A wind-up toy needs its speed held down by a small pallet that is thrown to and fro. I'd like you to design the wheel that throws it. It turns freely on a fixed steel pin of 1 mm, at up to 24 turns a second, with at most 0.3 N mm of torque.

Along the axis, count from the clockwork's middle plane (mm):
- Free length: -0.5 to 5.4, less some end play.
- It is driven by 26 teeth, module 0.4, 20°, profile shift -0.35, on an axis 6.8 away, from 4.4 to 5.25.
- The pallet works from -0.35 to 2.1. Its pivot is 5 away; its two round noses, 0.5 in radius, sit 3.4 from this wheel's axis at rest, 108° apart.
- Another gear, 6.26 in radius and 9.28 away, turns from 2.8 to 4.

Greased, indoors, 50,000 a year. It should give about ten throws a turn.

Ten throws a turn from two noses means five points. The noses are 108° apart, which is one and a half pitches of 72°, so a point pushes one nose out while the other drops into a gap.

The star reaches 3.3 mm, with tips rounded to 0.35 mm so that they slide under the noses. It fills -0.35 to 2.1, the pallet's layer. It has to stay there: 3.3 + 6.26 is more than 9.28, so one layer higher it would strike the neighbouring gear. The pinion, 2.1 mm in radius, passes that gear with 0.9 mm to spare.

The driver's centre distance calls for 6.8/0.2 - 26 = 8 teeth. They run from 2.1 to 5.25, shifted by +0.35 against undercut.

One acetal moulding holds star and pinion. Each overhangs the other in places, so the mould parts between them. The bore is 1.06 mm over 5.3 of the 5.6 mm, which keeps the small wheel from tilting on its pin.

CAD program (CadQuery, mm):

```python
"""Escape wheel."""

import math
import cadquery as cq

LEAD = 0.3  # lead-in of the bore
PIN_D = 1
RUN = 0.06
END_PLAY = 0.15
CASE_X, WALL = 6.5, 1.1
PARTITION_X = -1.6
PARTITION_T = 1.1
GEAR_RIM_X, ROOM_X = PARTITION_X + PARTITION_T, CASE_X - WALL
MODULE, PRESSURE_ANGLE, SHIFT, TIP_CUT, BACKLASH = 0.4, 20, 0.35, 0.1, 0.06
PINION_TEETH = 8
LAYER_A = (GEAR_RIM_X + END_PLAY, 2.1)
LAYER_C = (4.4, ROOM_X - END_PLAY)
STAR_TEETH, STAR_R, STAR_ROOT_R, STAR_TIP_R = 5, 3.3, 1.7, 0.35


def polar(r, angle):
    return (r * math.cos(math.radians(angle)), r * math.sin(math.radians(angle)))


def bore(diameter, depth):
    """A hole from z = 0 upward, with a lead-in at its mouth."""
    r = diameter / 2
    return (
        cq.Workplane("XZ")
        .polyline([(0, 0), (r + LEAD, 0), (r, LEAD), (r, depth), (0, depth)])
        .close()
        .revolve(360, (0, 0), (0, 1))
    )


def gear_outline(teeth, shift, z):
    """An involute spur gear with a tooth on +x; a pinion's tips are shortened to keep a land."""
    alpha = math.radians(PRESSURE_ANGLE)
    pitch_r = MODULE * teeth / 2
    base_r, root_r = pitch_r * math.cos(alpha), pitch_r + MODULE * (shift - 1.25)
    tip_r = pitch_r + MODULE * (1 + shift - TIP_CUT * (shift > 0))
    thickness = MODULE * (math.pi / 2 + 2 * shift * math.tan(alpha)) - BACKLASH

    def half_angle(r):
        roll = math.acos(min(base_r / r, 1))
        return math.degrees(thickness / (2 * pitch_r) + math.tan(alpha) - alpha - math.tan(roll) + roll)

    start_r = max(base_r, root_r)
    middle_r = (start_r + tip_r) / 2
    outline = cq.Workplane("XY", origin=(0, 0, z)).moveTo(*polar(root_r, -half_angle(root_r)))
    for k in range(teeth):
        middle = k * 360 / teeth
        if root_r < start_r:
            outline = outline.lineTo(*polar(start_r, middle - half_angle(start_r)))
        outline = (
            outline.threePointArc(
                polar(middle_r, middle - half_angle(middle_r)), polar(tip_r, middle - half_angle(tip_r))
            )
            .threePointArc(polar(tip_r, middle), polar(tip_r, middle + half_angle(tip_r)))
            .threePointArc(
                polar(middle_r, middle + half_angle(middle_r)), polar(start_r, middle + half_angle(start_r))
            )
        )
        if root_r < start_r:
            outline = outline.lineTo(*polar(root_r, middle + half_angle(root_r)))
        outline = outline.threePointArc(
            polar(root_r, middle + 180 / teeth), polar(root_r, middle + 360 / teeth - half_angle(root_r))
        )
    return outline.close()


corners = [polar((STAR_R, STAR_ROOT_R)[k % 2] - STAR_TIP_R, k * 180 / STAR_TEETH) for k in range(2 * STAR_TEETH)]
star = (
    cq.Workplane("XY", origin=(0, 0, LAYER_A[0]))
    .polyline(corners)
    .close()
    .offset2D(STAR_TIP_R, "arc")
    .extrude(LAYER_A[1] - LAYER_A[0])
)
pinion = gear_outline(PINION_TEETH, SHIFT, LAYER_A[1]).extrude(LAYER_C[1] - LAYER_A[1])

# It runs on a gear pin.
result = star.union(pinion).cut(bore(PIN_D + RUN, CASE_X).translate((0, 0, LAYER_A[0])))
```
